A servo motor's front ball bearing must not move back in its housing when the shaft is pushed in with 490 N. This part holds it.

Datum is the bearing's rear face, z = 0, rearward positive. The outer ring's face runs from 54 to 62 mm diameter; everything inside that turns or is a seal and must not be touched. The shaft's collar there is 38 mm across. The housing's hub ends at z = -0.15 and offers four M4 threads on a 76 mm circle, 90° apart.

Potted winding heads begin at z = 4 inside a diameter of 89 mm, and come nearer outside it, so nothing may stand up behind, screw heads included. It runs at up to 90 °C in a closed, dry space. We build 10,000 motors a year with one each.

A flat ring does the job, so it is stamped from 3 mm S355 sheet. The 56 mm bore leaves a 3 mm wide band on the bearing's outer ring and stays clear of the seal and the inner ring. The outside is 88 mm, which puts metal all round the screws on their 76 mm circle and keeps inside the winding's 89 mm.

With 4 mm of depth, raised screw heads would touch the resin. The four 4.5 mm holes are therefore countersunk to 9 mm at 90°. That takes 2.25 mm of the thickness, so M4 heads lie flush and 1 mm stays free behind the ring.

The bearing stands 0.15 mm proud of the hub, so a flat face is enough to clamp it, with no step to machine. Each screw carries at most 490 / 4 = 123 N from the shaft.

CAD program (build123d, mm):

```python
"""Bearing retainer."""

import math
from build123d import *

CLEARANCE = {2.5: 2.9, 3: 3.4, 4: 4.5, 5: 5.5}
SHOULDER_R = 28
RETAINER_CIRCLE = 76
RETAINER_D = 88
RETAINER_T = 3
COUNTERSINK_D = 9


def polar(radius, angle):
    return radius * math.cos(math.radians(angle)), radius * math.sin(math.radians(angle))


def both_sides(angle):
    """Four angles, mirrored about X and Y."""
    return angle, 180 - angle, 180 + angle, 360 - angle


RETAINER_HOLES = [polar(RETAINER_CIRCLE / 2, a) for a in both_sides(45)]

with BuildPart() as retainer:
    with BuildSketch():
        Circle(RETAINER_D / 2)
        Circle(SHOULDER_R, mode=Mode.SUBTRACT)
    extrude(amount=RETAINER_T)
    with Locations(*[(x, y, RETAINER_T) for x, y in RETAINER_HOLES]):
        CounterSinkHole(CLEARANCE[4] / 2, COUNTERSINK_D / 2, counter_sink_angle=90)

result = retainer.part
```
